Eleven of these stand round each front wheel of a sewer crawler, each free to turn on a pin set tangentially 51 mm from the wheel's axle, so that the wheel drives forward yet slides sideways; 660 are needed a year. Each is fixed on a brass bush 5 mm across and 19.2 mm long, in a notch 19.6 mm wide whose floor lies 41 mm from the axle. Together they must run as a wheel of 60 mm radius on wet, gritty pipe, and one may take a 520 N knock alone.

The wheel's circle gives the shape. The belly is 18 mm across, reaching from the pin at 51 mm out to 60, and the flank is an arc of the same 60 mm radius. The roller thus tapers to 16.6 mm at its ends, and on a flat floor the wheel rolls on a true circle over nearly the whole length of each one.

At 18.4 mm long it is shorter than its bush, so the brass and not the rubber rubs on the notch's sides. It clears the notch's floor by 1 mm.

At 660 a year a mould pays. NBR is pressed round the bush in two plates that part at the belly, where the shape is widest and needs no further draft. The bond carries the load without a press fit.

A knock of 520 N presses the rubber on the bush with 520/(5 x 18.4) = 5.7 MPa for a moment, which has to be tested. The end edges are rounded by 0.8 mm.

The model, in CadQuery:

```python
"""Roller. z runs along its pin and z = 0 is its middle; the wheel's axle lies 51 mm to the side."""

import math
import cadquery as cq

WHEEL_R = 60
ROLLER_D = 18
ROLLER_L = 18.4
PIN_CIRCLE = WHEEL_R - ROLLER_D / 2
BUSH_D = 5

end_r = math.sqrt(WHEEL_R**2 - (ROLLER_L / 2) ** 2) - PIN_CIRCLE  # its flank follows the wheel's circle
half = (
    cq.Sketch()
    .arc((end_r, -ROLLER_L / 2), (ROLLER_D / 2, 0), (end_r, ROLLER_L / 2))
    .segment((end_r, ROLLER_L / 2), (BUSH_D / 2, ROLLER_L / 2))
    .segment((BUSH_D / 2, ROLLER_L / 2), (BUSH_D / 2, -ROLLER_L / 2))
    .segment((BUSH_D / 2, -ROLLER_L / 2), (end_r, -ROLLER_L / 2))
    .assemble()
    .vertices(">X")
    .fillet(0.8)
    .reset()
)
roller = cq.Workplane("XZ").placeSketch(half).revolve(360, (0, 0, 0), (0, 1, 0))

result = roller
```
